Right end wall of an indoor steel busway plug switch. It closes the box and backs the switch mechanism. Places are (depth behind the door's face, height above its lower edge) in mm.
- Bottom at height 16, top at 473, back at depth 464. ST6.3 screws through them hold and earth the wall: six each above and below, depths 25 to 435; three behind, heights 175, 345, 425.
- Saddles that hang the plug: M6 through the back at heights 65, 105, 245, 285. The upper one pulls 530 N.
- A 6 mm mechanism plate inside, whose bore centres a 40 mm lever bush at (130, 237). M5 at (147, 258), (144, 214); ST6.3 at (194, 53), (194, 187); M6 at (194, 339); 6 mm rivets at (36, 240), (36, 357).
- A cable box outside, 138 deep, 260 high, centred at (395, 168); ST4.8 screws at ±56, ±139.
- Two spare ST6.3 screws, kept in the wall itself at (437, 347), (437, 430).
- IP20. 1,000 a year.

The plate inside takes the mechanism's forces, so the wall itself can be 2 mm DC01 sheet, laser cut, bent and powder coated.

Flanges 24 mm wide turn inward at the top, bottom and back to meet the rest of the box. Their 5 mm holes take the tapping screws, which bite into the steel. Their heads earth the wall only on bare metal, so the coating has to be masked under them. The rows stand 14 mm in from the outer face. That keeps even the 6.6 mm saddle holes 4.7 mm clear of the bend. Two bolts share the upper saddle's pull, 530 / 2 = 265 N each. At the rear corners the flanges stop 4 mm short of each other, so each can be bent freely.

The lever bush passes through a 40.5 mm hole. The 0.25 mm a side leaves the centring to the plate's bore, so the two never fight.

The cables go through a 102 x 224 mm window with rounded corners. It stays 18 mm inside the cable box's outline all round, so the box covers it.

CAD program (OpenSCAD, mm):

```openscad
// Right wall.

$fn = 96;
eps = 0.01;

T = 2;  // sheet
R = 4;  // inside bend radius
FLANGE = 24;  // wall flanges
HALF = 250;
FRONT = 4.5;
BACK = 466;
FLOOR = 14;
TOP = 475;
SEAM = HALF - 14;
CEILING = TOP - T;
CLEAR = 6.6;  // holes for M6 bolts
PILOT = 5;  // holes for ST6.3 tapping screws
SEAM_SCREWS = [for (i = [0:5]) [SEAM, 25 + 82 * i]];
BACK_SCREWS = [for (z = [175, 345, 425]) [SEAM, z]];
SPARE_SCREWS = [[437, 347], [437, 430]];
PAN_SCREWS = [[194, 53], [194, 187], [194, 339]];
BOX_AT = [395, 168];
BOX_W = 138;
BOX_H = 260;
BOX_SCREWS = [for (x = [-56, 56], y = [-BOX_H / 2 - 9, BOX_H / 2 + 9]) [x, y]];
SADDLE_Z = [65, 245];
SADDLE_BOLTS = [for (v = [0, 40], z = SADDLE_Z) [SEAM, z + v]];
HUB = [130, 237];
TILT = 20;
BUSH_D = 40;
BUSH_SCREWS = [for (a = [30, -80]) polar(27, a)];
LATCH = [36, 357];
PLATE_RIVET = [36, 240];

function polar(radius, angle) = radius * [cos(angle), sin(angle)];

// A place on a plane like the right wall, looking right.
module side(x = 0, at = [0, 0], angle = 0) {
    rotate([90, 0, 90])
        translate([at.x, at.y, x])
            rotate(angle)
                children();
}

// A plane that looks to the front, with z upwards.
module front() {
    rotate([90, 0, 0]) children();
}

module rounded(low, high, r) {
    hull()
        for (x = [low.x + r, high.x - r], y = [low.y + r, high.y - r])
            translate([x, y]) circle(r);
}

// Section of a bent sheet: the part of a rounded tube, from low to high
// on its outside, that lies beyond the sheet's ends at cut.
module bent(low, high, cut) {
    intersection() {
        difference() {
            rounded(low, high, R + T);
            rounded(low + [T, T], high - [T, T], R);
        }
        translate(cut) square(high - cut + [1, 1]);
    }
}

// Holes that reach depth / 2 to each side of the plane.
module holes(points, d, depth = 1200) {
    for (p = points)
        translate(p) cylinder(d = d, h = depth, center = true);
}

module end_wall() {
    edge = HALF - FLANGE;
    y = BACK - T;
    low = FLOOR + T;
    high = CEILING;
    corner = R + T;

    difference() {
        union() {
            // wall with the bottom and top flanges
            front()
                translate([0, 0, corner - y])
                    linear_extrude(y - corner - FRONT)
                        bent([0, low], [HALF, high], [edge, low - 1]);
            // wall with the back flange
            translate([0, 0, low + corner])
                linear_extrude(high - low - 2 * corner)
                    bent([0, -50], [HALF, y], [edge, FRONT]);
        }
        holes(SEAM_SCREWS, PILOT);
        front() holes(BACK_SCREWS, PILOT);
        front() holes(SADDLE_BOLTS, CLEAR);
        side() holes(PAN_SCREWS, CLEAR);
    }
}

difference() {
    end_wall();
    side() holes([HUB], BUSH_D + 0.5);
    side(0, HUB, TILT) holes(BUSH_SCREWS, 5.5);
    side() holes([LATCH, PLATE_RIVET], 6.2);
    side() holes(SPARE_SCREWS, PILOT);
    side(0, BOX_AT) holes(BOX_SCREWS, 3.8);
    // cable way into the side box
    side(HALF - T - eps, BOX_AT)
        linear_extrude(T + 2 * eps)
            rounded(-[BOX_W - 36, BOX_H - 36] / 2, [BOX_W - 36, BOX_H - 36] / 2, 12);
}
```
